Design the rim for a classroom robot car's wheel; 4,000 are needed a year. Datum: the axle, in the plane of the tyre's inner side; outward is positive.

- Shaft: plastic, 5.4 dia with flats 3.7 apart. It ends at +4.5 and has an axial hole for a 2.2 mm tapping screw.
- Behind the wheel, a fixed plate stands at -3.5. Screw heads on it reach -1.1 at 22 mm radius.
- Tyre: rubber, 26 wide. Its two beads have a 47.4 bore and outer faces 22.8 apart, and want about 3 % stretch. Outside the beads its sides begin at 52 dia.
- Torque up to 0.078 N m, and 18 N radially when the car is set down on one wheel.
- Pupils fit and remove the wheel with a screwdriver from outside.

The tyre fixes the outside: a 49 mm bed gives its beads 3.4 % stretch, and two 1.6 mm flanges of 52 dia hold them 22.8 apart. That bed is an undercut, so two mould jaws form it while a core forms the inside. At 4,000 a year the tool pays, and glass-filled nylon keeps thin walls stiff.

The hub starts at -2.8, 0.7 clear of the fixed plate, and so takes 7.3 mm of the shaft. Its bore copies the shaft and its flats with 0.1 play, leaving 1.55 mm of wall round it. A 2 mm web closes the bore at the shaft's end; the centre screw bears on it through a well open to the outside.

The barrel is 1.3 mm thick at its ends, with 0.7° of draft from the inner side and about 3° from the outer. Five pairs of 3 x 3 spokes lie between 21 and 24, well clear of the screw heads behind, and meet the hub in a 17 mm disc.

The part in FreeCAD (millimetres):

```python
"""Rim. Origin: on the axle, in the rim's inner face; +z is outward."""

import math
import FreeCAD as App
import Part
from FreeCAD import Vector

SIDES = (1, -1)
TYRE_W = 26
RIM_D, BED_D, RIM_BORE, FLANGE_W = 52, 49, 46.4, 1.6
SPOKE_PAIRS, SPOKE_W, SPOKE_T, SPOKE_Z, SPOKE_SPREAD = 5, 3, 3, 21, 7
HUB_D, HUB_OUT, HUB_DISC, HUB_WEB, HUB_BORE = 8.6, 2.8, 17, 2, 5.2
WHEEL_X = 67  # inner face of the rims
BRACKET_X = 57.5
BRACKET_OUT = 5
SHAFT_D, SHAFT_FLATS, SHAFT_OUT = 5.4, 3.7, 9
DRAFT = 0.7
ORIGIN, Z = Vector(0, 0, 0), Vector(0, 0, 1)


def lean(depth, angle=DRAFT):
    """How far a drafted wall moves in over that depth."""
    return depth * math.tan(math.radians(angle))


def shaft_section(play=0.0):
    """The TT gearmotor's output: 5.4 round with flats 3.7 apart."""
    r, x = (SHAFT_D + play) / 2, (SHAFT_FLATS + play) / 2
    y = math.sqrt(r**2 - x**2)
    return Part.Face(Part.Wire([
        Part.Arc(Vector(x, y, 0), Vector(0, r, 0), Vector(-x, y, 0)).toShape(),
        Part.LineSegment(Vector(-x, y, 0), Vector(-x, -y, 0)).toShape(),
        Part.Arc(Vector(-x, -y, 0), Vector(0, -r, 0), Vector(x, -y, 0)).toShape(),
        Part.LineSegment(Vector(x, -y, 0), Vector(x, y, 0)).toShape(),
    ]))


def turned(points):
    """A solid of revolution about z from its (radius, z) points."""
    outline = [Vector(r, 0, z) for r, z in points]
    return Part.Face(Part.makePolygon(outline + outline[:1])).revolve(ORIGIN, Z, 360)


HUB_FLOOR = BRACKET_X + BRACKET_OUT + SHAFT_OUT - WHEEL_X

lip, bed, bore, hub = RIM_D / 2, BED_D / 2, RIM_BORE / 2, HUB_D / 2
waist, web = bore - lean(SPOKE_Z), HUB_FLOOR + HUB_WEB

# barrel and flanges
barrel = turned([(bore + 0.4, 0), (lip - 0.4, 0), (lip, 0.4), (lip, FLANGE_W - 0.1), (bed, FLANGE_W), (bed, TYRE_W - FLANGE_W), (lip, TYRE_W - FLANGE_W + 0.1),
                 (lip, TYRE_W - 0.4), (lip - 0.4, TYRE_W), (bore + 0.4, TYRE_W), (bore, TYRE_W - 0.4), (waist, SPOKE_Z), (bore, 0.4)])
# hub
core = turned([(0, -HUB_OUT), (hub, -HUB_OUT), (hub + lean(SPOKE_Z + HUB_OUT), SPOKE_Z), (hub + 1.2, SPOKE_Z), (hub + 1, TYRE_W - 1), (0, TYRE_W - 1)])

spokes = []
for i in range(SPOKE_PAIRS):
    for side in SIDES:
        spoke = Part.makeBox(RIM_D, SPOKE_W, SPOKE_T, Vector(0, -SPOKE_W / 2, SPOKE_Z))
        spoke.rotate(ORIGIN, Z, side * SPOKE_SPREAD)
        spoke.translate(Vector(0, side * SPOKE_W / 2, 0))
        spoke.rotate(ORIGIN, Z, i * 360 / SPOKE_PAIRS)
        spokes.append(spoke)
disc = Part.makeCylinder(HUB_DISC / 2, SPOKE_T, Vector(0, 0, SPOKE_Z))
spider = disc.multiFuse(spokes).common(Part.makeCylinder(bed - 0.5, SPOKE_T, Vector(0, 0, SPOKE_Z)))

rim = barrel.multiFuse([core, spider]).removeSplitter()

section = shaft_section(0.1)
section.translate(Vector(0, 0, -HUB_OUT))
rim = rim.cut(section.extrude(Vector(0, 0, HUB_OUT + HUB_FLOOR)))
mouth = [e for e in rim.Edges if abs(e.CenterOfMass.z + HUB_OUT) < 0.01 and e.Length < 2 * SHAFT_D]
rim = rim.makeChamfer(0.4, mouth)

# the centre screw's well
rim = rim.cut(Part.makeCone(HUB_BORE / 2, HUB_BORE / 2 + lean(TYRE_W - web), TYRE_W - web, Vector(0, 0, web)))
rim = rim.cut(Part.makeCylinder(1.25, HUB_WEB, Vector(0, 0, HUB_FLOOR)))

result = rim
Part.show(result)
```
